In an exhaust oil mist filter, a glass fibre tube hangs under the head. This part holds the tube's upper end and passes dirty gas into its bore.

Heights are in mm from the head's flat underside, on the common axis:
- Head: a socket 30 across and 4 deep, where dirty gas comes down through a ring in the floor, 12.2 to 28.8 across; round the socket an O-ring 30 x 2 in a recess 35.2 across and 1.55 deep; then a flat ring out to 39. Clean gas rises beyond that, out to 69.
- Pillar: M6 stud up through this part, hexagon 10 across flats. Its shoulder bears 1 below the head's face and clamps with about 2 kN.
- Tube: 61 outside, 44 bore, upper end 15 below the head's face, with a soft seal 4 thick to be squeezed by 0.6.
- Flow: 6 m³/h of oily air at up to 80 °C, supplied through an 8 mm duct.

5,000 are needed a year. It stays in place when the tube is renewed.

The seal must end up 3.4 mm thick above a tube that starts 15 mm down, so the sealing face lies 11.6 mm below the head. A plain turned piece in 6061-T6 gives flat, parallel faces there and at the head.

The disc is 60 mm across, which leaves the outer part of the clean gas ring open. A 29.8 mm spigot centres it in the socket. The spigot is 3.7 mm high, 0.3 mm short of the socket's floor, so only the disc bears and the O-ring's squeeze is certain.

Below, a step of 43.4 mm centres the seal and with it the tube; only its chamfered last millimetre enters the tube's bore. A 26 mm hollow surrounds the pillar and leaves a 4.7 mm web for its shoulder.

Three 5.5 mm holes through the web pass the gas. Together they give 71 mm², more than the 50 mm² of the duct. On a 19.5 mm circle they clear the pillar's corners and open fully into the dirty gas ring above and the hollow below.

The model, in build123d:

```python
"""Element seat."""

from build123d import *

M6_CLEAR = 6.6
BREAK = 0.3
INLET_D = 30
SOCKET_H = 4
TUBE_BORE = 44
SEAL_BORE = TUBE_BORE
SQUEEZE = 0.6  # of the soft seal on the tube's upper end
DISC_D = 60
SEAT_T = 11 + SQUEEZE
STEP_D, STEP_H = SEAL_BORE - 0.6, 4.4  # centres the seal, and with it the tube
SPIGOT_D, SPIGOT_H, HOLLOW_D, WEB_T = INLET_D - 0.2, SOCKET_H - 0.3, 26, 1  # only the seat's disc bears on the head
GAS_HOLES, GAS_HOLE_D, GAS_CIRCLE = 3, 5.5, 19.5
SEAT_TOP = [(SPIGOT_D - 2 * BREAK, SPIGOT_H), (SPIGOT_D, SPIGOT_H - BREAK), (SPIGOT_D, 0), (DISC_D - 2 * BREAK, 0), (DISC_D, -BREAK)]
SEAT_UNDER = [(STEP_D - 1, -SEAT_T - STEP_H), (STEP_D, 1 - SEAT_T - STEP_H), (STEP_D, -SEAT_T), (DISC_D - 2 * BREAK, -SEAT_T), (DISC_D, BREAK - SEAT_T)]
DOWN = (Align.CENTER, Align.CENTER, Align.MAX)


def half_section(points):
    """The face to revolve, from (diameter, height) pairs."""
    with BuildSketch(Plane.XZ) as section:
        with BuildLine():
            Polyline([(d / 2, z) for d, z in points], close=True)
        make_face()
    return section.sketch


with BuildPart() as seat:
    revolve(half_section([(0, SPIGOT_H), *SEAT_TOP, *SEAT_UNDER[::-1], (0, -SEAT_T - STEP_H)]), Axis.Z)
    # Gas passes through a ring of holes into the hollow below
    with Locations((0, 0, -WEB_T)):
        Cylinder(HOLLOW_D / 2, SEAT_T + STEP_H, align=DOWN, mode=Mode.SUBTRACT)
    Hole(M6_CLEAR / 2)
    with PolarLocations(GAS_CIRCLE / 2, GAS_HOLES):
        Hole(GAS_HOLE_D / 2)

result = seat.part
```
